- Joins an actuator's body to its motor and houses the belt between them.
- Datum: the body's rear face and the screw axis.
- Body: four M4 threads on a 25.5 mm square. Its side grooves for switches, 8.3 mm below the axis, must stay open at this joint.
- Bearing holder: a 23.97 mm pilot stands 9 mm out of the body; its shoulder stands 0.04 mm proud of the body's rear face and must be clamped.
- Motor: axis 32 mm above, 28 mm square, face at 6.5 mm, pilot 21.97 × 1.5 mm, four M2.5 on a 23 mm square. It must slide 0.5 mm each way to tension the belt.
- Belt and pulleys run between 8 and 19.2 mm. A cover plate at 16.5 mm has M2.5 × 8 screws 14.7 mm either side of both axes, and four 7.4 mm bosses in line with the M4 screws.
- Width limit 40 mm.
- 115 N of rod thrust, indoors, 5,000 a year.

Pockets, slots and two mounting levels in a thin shell suit die casting, and 5,000 a year can carry the die. The metal is A380, coated. The die parts at the rim, with 1.25 degrees of draft outside and 3.5 inside.

The box is 35 × 67 mm and 16.5 mm deep. Its lower half reaches 6.5 mm further forward as a square boss, which meets the body while the motor's face sits behind it. The boss carries the switch grooves on for those 6.5 mm, but only 3.4 mm wide: a lead can leave there, while a 4 mm switch must slide in from the body's front end.

The rim, the face on the body and the 24 mm holder bore are milled. The motor's face and slots stay as cast, the slots with 0.5 mm of extra play.

Four M4 screws take the thrust, 115 / 4 = 29 N each. Their counterbores are 7.6 mm: at the usual 8 mm the side wall would drop from about 0.76 to 0.56 mm. The cover's bosses fit the same counterbores, so no dowels are needed.

The part in CadQuery (millimetres):

```python
"""Belt box."""

import cadquery as cq

CENTRES = 32  # screw to motor
BREAK = 0.3
DRAFT_OUT, DRAFT_IN = 1.25, 3.5  # die castings
CAST_R, CAST_PLAY = 0.6, 0.5  # inside corners and slots of the castings
PITCH = {2: 0.4, 2.5: 0.45, 3: 0.5, 4: 0.7, 5: 0.8, 6: 0.75, 12: 1, 13: 1, 20: 1}
CLEAR = {2: 2.2, 2.5: 2.7, 4: 4.5}
MOUNT_SQUARE = 25.5
SWITCH_Y = -8.3
HOLDER_PILOT_D = 24
BOX_W = 35
BOX_R = 2.5
BOX_BOSS_L = 6.5
BOX_L = 16.5
BOX_H = BOX_W + CENTRES
BOX_WALL, BOX_FLOOR_Z, BOX_SEAT_Z, BOX_SEAT_D, BOX_LUG_R = 1.7, 9, 8, 7.6, 2.1  # the seats leave an M4 head more room than its hole leaves the shank
BOX_GROOVE_X, BOX_GROOVE_W = 16.3, 3.4  # the switch groove runs on through the boss
TENSION = 0.5  # the motor slides this far each way
PLATE_SCREW_X = 14.7
PLATE_TAP_D, PLATE_TAP_DEEP, PLATE_TAP_DRILLED = 2.5, 7, 8
MOTOR_SQUARE = 23
PILOT_D = 22


def square(pitch, y=0):
    """The corners of a square about (0, y)."""
    return [(u * pitch / 2, y + v * pitch / 2) for u, v in ((1, 1), (-1, 1), (-1, -1), (1, -1))]


PORTS = square(MOUNT_SQUARE)
PLATE_SCREWS = [(x, y) for y in (0, CENTRES) for x in (-PLATE_SCREW_X, PLATE_SCREW_X)]


def rounded(w, h, r):
    """A rectangle with round corners."""
    return cq.Sketch().rect(w, h).vertices().fillet(r).reset()


def pocket():
    """A cast pocket, drafted and rounded at its floor."""
    lug_corners = cq.selectors.StringSyntaxSelector(">X or <X") & cq.selectors.BoxSelector(
        (-BOX_W, -0.75 * CENTRES, -1), (BOX_W, 0.75 * CENTRES, 1)
    )
    room = (
        rounded(BOX_W - 2 * BOX_WALL, BOX_H - 2 * BOX_WALL, BOX_R - BOX_WALL / 2)
        .rarray(2 * PLATE_SCREW_X, CENTRES, 2, 2)
        .circle(BOX_LUG_R, mode="s")
        .reset()
        .clean()
        .vertices(lug_corners)
        .fillet(2 * CAST_R)
        .reset()
    )
    return (
        cq.Workplane("XY", origin=(0, CENTRES / 2, BOX_L))
        .placeSketch(room)
        .extrude(BOX_FLOOR_Z - BOX_L, taper=DRAFT_IN)
        .faces("<Z")
        .edges()
        .fillet(CAST_R)
    )


def belt_box_casting():
    """The box before its seats and holes are cut."""
    body = (
        cq.Workplane("XY", origin=(0, CENTRES / 2, BOX_L))
        .placeSketch(rounded(BOX_W, BOX_H, BOX_R))
        .extrude(BOX_BOSS_L - BOX_L, taper=DRAFT_OUT)
    )
    boss = (
        cq.Workplane("XY", origin=(0, 0, BOX_L))
        .placeSketch(rounded(BOX_W, BOX_W, BOX_R))
        .extrude(-BOX_L, taper=DRAFT_OUT)
    )
    groove_x = BOX_GROOVE_X + BOX_GROOVE_W / 2
    grooves = (
        cq.Workplane("XY")
        .pushPoints([(groove_x, SWITCH_Y), (-groove_x, SWITCH_Y)])
        .slot2D(2 * BOX_GROOVE_W, BOX_GROOVE_W)
        .extrude(BOX_BOSS_L, taper=DRAFT_OUT)
    )
    pilot_w = PILOT_D + CAST_PLAY
    pilot_slot = (
        cq.Workplane("XY", origin=(0, CENTRES, BOX_BOSS_L))
        .slot2D(2 * TENSION + pilot_w, pilot_w, 90)
        .extrude(BOX_FLOOR_Z - BOX_BOSS_L, taper=DRAFT_IN)
    )
    screw_w = CLEAR[2.5] + CAST_PLAY
    screw_slots = (
        cq.Workplane("XY", origin=(0, 0, BOX_BOSS_L))
        .pushPoints(square(MOTOR_SQUARE, CENTRES))
        .slot2D(2 * TENSION + screw_w, screw_w, 90)
        .extrude(BOX_FLOOR_Z - BOX_BOSS_L, taper=DRAFT_IN)
    )
    return body.union(boss).cut(pocket()).cut(grooves).cut(pilot_slot).cut(screw_slots)


holder_bore = cq.Workplane("XY").circle(HOLDER_PILOT_D / 2).extrude(BOX_FLOOR_Z + 2 * CAST_R)

result = (
    belt_box_casting()
    .cut(holder_bore)
    .faces("<Z")
    .edges(cq.selectors.RadiusNthSelector(-1))
    .chamfer(BREAK)
    .faces(">Z")
    .workplane(origin=(0, 0, 0))
    .pushPoints(PORTS)
    .cboreHole(CLEAR[4], BOX_SEAT_D, BOX_L - BOX_SEAT_Z)
    .faces(">Z")
    .workplane(origin=(0, 0, 0))
    .pushPoints(PLATE_SCREWS)
    .cboreHole(PLATE_TAP_D - PITCH[PLATE_TAP_D], PLATE_TAP_D, PLATE_TAP_DEEP, PLATE_TAP_DRILLED)
)
```
